This is the body of a hand-held pipette, 20,000 a year, autoclaved at 121 °C. Heights are from its foot, on the main axis. A frame slides in from above; its egg-shaped plates at 29, 57.8 and 74 mm are 8.71, 8.97 and 9.12 mm in half width and reach 18.0, 18.3 and 18.4 mm back. At the foot, a 13 mm threaded shaft passes up into the frame, and faces of 7.8 mm radius clamp the body from both sides with up to 30 N more from fitting tips. An ejector arm 15 mm wide passes behind, from 4 mm back.

A grip cover wraps the back, its inner face 9.7 mm in half width and 19 mm back at the foot. At its foot a barb 4.8 mm wide on each side, level with the axis and with its top at 7.3 mm, reaches in to 9 mm from the axis. A cap sits at 95 mm, with 6 mm wide side barbs catching at 79.5 mm. In front are a 10.4 x 30.3 mm pane centred at 42.6 mm, and a switch reached by a pin over 2.2 mm, centred at 22.3 mm, under an oval 10 x 8 mm sticker.

Steam and a grip that mustn't flex lead to glass-filled PP, moulded in two halves with a core from each end and a slide for the front openings. The bore follows the frame's plates with 0.15 mm a side and widens upward by half a degree, so the core draws and the frame drops in freely until the last 3 mm, where four small ribs on its top plate grip.

The floor is 1.6 mm thick with a 13.2 mm hole. Clamped over a ring from 6.6 to 7.8 mm radius, about 54 mm², it sees 0.6 MPa from 30 N. It is cut away behind for the ejector arm.

Where the cover lies, the outside is recessed to leave a 1.05 mm wall, so the cover adds little width. Openings through that wall take the barbs of cover and cap. The pane's opening is 10.5 x 30.4 mm. The switch's slot is 3 mm wide and 5.2 mm long, in an oval recess 0.25 mm deep that keeps the sticker's edge below the surface.

The part in CadQuery (millimetres):

```python
"""Handle."""

import cadquery as cq

DRAFT = 0.009  # slope of long cores, half a degree
PLAY = 0.15  # a side, between mouldings
HANDLE_L, FLOOR = 95, 1.6
HEEL_Y, HEEL_SLOPE = 10.2, 0.26  # the foot rises toward the back
HANDLE_R = 11.1
HANDLE_ROWS = [(0, 10.9, 19.5), (22, HANDLE_R, 20), (46, HANDLE_R + 0.05, 20.3), (70, 11.05, 20.4), (HANDLE_L, 10.85, 20.4)]  # height, radius, back
BORE_R, BORE_BACK, HANDLE_WALL = 8.6, 17.9, 1.05  # at the foot
SEAM = [(-4.8, 9), (-6.9, 58), (-5.4, 90.5)]  # the cover's edge along the handle (y, z)
COVER_FOOT = [(25, 6.6), (0, 4.3)]
COVER_RIM = [(-1, 94.9), (6, 96.2), (15, 97.4), (26, 97.9), (50, 98)]
LATCH_TOP_Z = 7.3
LATCH_Y = 2.4
LEG_W = 6
CATCH_Z = 79.5
CATCH_H = 3
WINDOW_Z, WINDOW_L, WINDOW_W, WINDOW_CORNER = 42.6, 30.4, 10.5, 3
STICKER_Z = 22
STICKER_L = 8
STICKER_W = 10
STICKER_BED = HANDLE_R - 0.25
SLOT_Z = STICKER_Z + 0.3  # calibration slot
SOCKET_R = 7.8
SHAFT_THREAD = 13
SWITCH_TRAVEL = 2.2
ARM_Y = 4


def egg(half_width, back, z):
    """The handle's cross-section: round in front, drawn out toward the back."""
    quarters = [(half_width, -90), (back, 0), (back, 90), (half_width, 180)]
    return cq.Wire.assembleEdges(
        [
            cq.Edge.makeEllipse(half_width, depth, pnt=cq.Vector(0, 0, z), angle1=start, angle2=start + 90)
            for depth, start in quarters
        ]
    )


def bore_r(z):
    return BORE_R + DRAFT * z


def handle_core(out, z0, z1):
    """The handle's drafted bore between two heights, grown by out."""
    sections = [egg(bore_r(z) + out, BORE_BACK + DRAFT * z + out, z) for z in (z0, z1)]
    return cq.Workplane(obj=cq.Solid.makeLoft(sections, True))


def cover_outline(gap):
    """The grip cover as seen from the side, run through the whole width."""
    seam = cq.Edge.makeThreePointArc(*[cq.Vector(0, y - gap, z) for y, z in SEAM])
    rim = cq.Edge.makeSpline([cq.Vector(0, y, z + gap) for y, z in COVER_RIM])
    top = cq.Edge.makeSpline(
        [seam.positionAt(1), rim.positionAt(0)],
        tangents=[seam.tangentAt(1), rim.tangentAt(0)],
    )
    foot_start, foot_end = [cq.Vector(0, y, z - gap) for y, z in COVER_FOOT]
    back = cq.Edge.makeLine(rim.positionAt(1), foot_start)
    foot = cq.Edge.makeLine(foot_start, foot_end)
    front = cq.Edge.makeSpline(
        [foot_end, seam.positionAt(0)],
        tangents=[foot.tangentAt(1), seam.tangentAt(0)],
    )
    outline = cq.Wire.assembleEdges([seam, top, rim, back, foot, front])
    return cq.Workplane("YZ").newObject([outline]).toPending().extrude(20, both=True)


def under_heel():
    """What lies below the rising back of the foot."""
    return (
        cq.Workplane("YZ")
        .polyline([(HEEL_Y, 0), (HEEL_Y + 15, 15 * HEEL_SLOPE), (HEEL_Y + 15, -5), (HEEL_Y, -5)])
        .close()
        .extrude(15, both=True)
    )


def sticker_patch(margin, thickness):
    """An oval on the floor of the sticker's recess."""
    ring = (
        cq.Workplane(origin=(0, 0, -STICKER_W / 2))
        .circle(STICKER_BED + thickness)
        .circle(STICKER_BED)
        .extrude(STICKER_W)
    )
    return (
        cq.Workplane("XZ")
        .ellipse(STICKER_W / 2 + margin, STICKER_L / 2 + margin)
        .extrude(15)
        .intersect(ring)
    )


def make_handle():
    handle = cq.Workplane(obj=cq.Solid.makeLoft([egg(r, back, z) for z, r, back in HANDLE_ROWS]))
    handle = handle.cut(under_heel())
    handle = handle.edges().filter(lambda e: e.geomType() != "LINE" and e.Center().z < 3).fillet(0.6)

    # recess for the cover, with windows for its barbs
    bed = handle_core(HANDLE_WALL, -1, HANDLE_L + 1).cut(
        cq.Workplane().box(30, 2 * (LATCH_Y + PLAY), 2 * (LATCH_TOP_Z + PLAY))
    )
    handle = handle.cut(cover_outline(PLAY).cut(bed))
    handle = handle.cut(handle_core(0, -1, HANDLE_L + 1))

    # floor, clamped between frame and shaft, and open behind for the coupling arm
    floor = (
        cq.Workplane()
        .circle(BORE_R + 1)
        .extrude(FLOOR)
        .cut(cq.Workplane(origin=(0, ARM_Y - 0.3, 0)).box(30, 10, FLOOR, centered=(True, False, False)))
        .union(cq.Workplane().circle(SOCKET_R + 0.1).extrude(FLOOR))
        .cut(cq.Workplane().circle(SHAFT_THREAD / 2 + 0.1).extrude(FLOOR))
    )
    handle = handle.union(floor)

    window = (
        cq.Workplane("XZ", origin=(0, 0, WINDOW_Z))
        .rect(WINDOW_W, WINDOW_L)
        .extrude(15)
        .edges("|Y")
        .fillet(WINDOW_CORNER)
    )
    handle = handle.cut(window)
    handle = handle.cut(sticker_patch(0.25, 1).translate((0, 0, STICKER_Z)))

    # calibration slot
    slot = cq.Workplane("XZ", origin=(0, 0, SLOT_Z)).slot2D(SWITCH_TRAVEL + 3, 3, 90).extrude(15)
    handle = handle.cut(slot)

    # windows for the cap's barbs
    barbs = cq.Workplane(origin=(0, 0, CATCH_Z - CATCH_H - 0.2)).box(
        30, LEG_W + 0.4, CATCH_H + 0.25, centered=(True, True, False)
    )
    return handle.cut(barbs)


result = make_handle()
```
